The front of a robot's torch mount is open round the torch socket, and spatter gets in. We need a cover for it, 300 a year. Measured from the mount's front face, which is 83 mm across, an M58 × 1 male thread stands out 6 mm. A 36 mm metal socket comes through the middle and must not be touched in normal work; 33 mm ahead a 40 mm hand nut begins, and fingers have to get at it. The nut and the torch neck come off before the cover does. The arc burns well over 200 mm away, so the cover stays below 80 °C. It carries no load but its own weight, and welders take it off by hand.

With no load and little heat, plastic will do. But spatter can land on this cover still glowing. Acetal would cut a clean fine thread, yet it melts at about 170 °C, lights easily and burns on with a flame that is hard to see. So I turn the cover from fine-weave cotton phenolic rod: it chars instead of melting, takes the fine thread, doesn't seize on metal and insulates if a stray wire end touches it. It is turned dry, with the dust drawn off at the tool.

The thread is 7 mm deep, a little more than the mount's 6 mm, so the rim lands on the face. Ahead of it the bore goes on for 2 mm at 57 mm, where the thread can run out. The front wall is 7 mm thick with a 38 mm bore, which leaves 1 mm all round the socket.

Outside, it is 76 mm across, enough to grip and still inside the mount's edge. It then tapers in two cones to 42 mm. At 16 mm long it leaves 17 mm for fingers behind the hand nut.

The part in CadQuery (millimetres):

```python
"""Mount cap, turned from fine-weave cotton phenolic rod. The mount's front face lies at z = 60, and the hand nut is toward +z."""

import cadquery as cq

MOUNT_FRONT = 60
MOUNT_THREAD = 58
SOCKET_D = 36

thread_r = MOUNT_THREAD / 2
relief_r = (MOUNT_THREAD - 1) / 2
bore_r = (SOCKET_D + 2) / 2
edge = 0.5
relief_edge = 0.2

# The closed half section (radius, z), with its square outer corners chamfered.
MOUNT_CAP = [
    (38 - edge, MOUNT_FRONT),
    (38, MOUNT_FRONT + edge),
    (38, 67),
    (33, 72),
    (21, 76),
    (bore_r + edge, 76),
    (bore_r, 76 - edge),
    (bore_r, 69 + edge),
    (bore_r + edge, 69),
    (relief_r, 69),
    (relief_r, 67 + relief_edge),
    (relief_r + relief_edge, 67),
    (thread_r, 67),
    (thread_r, MOUNT_FRONT + edge),
    (thread_r + edge, MOUNT_FRONT),
]

result = cq.Workplane("XZ").polyline(MOUNT_CAP).close().revolve(360, (0, 0), (0, 1))
```
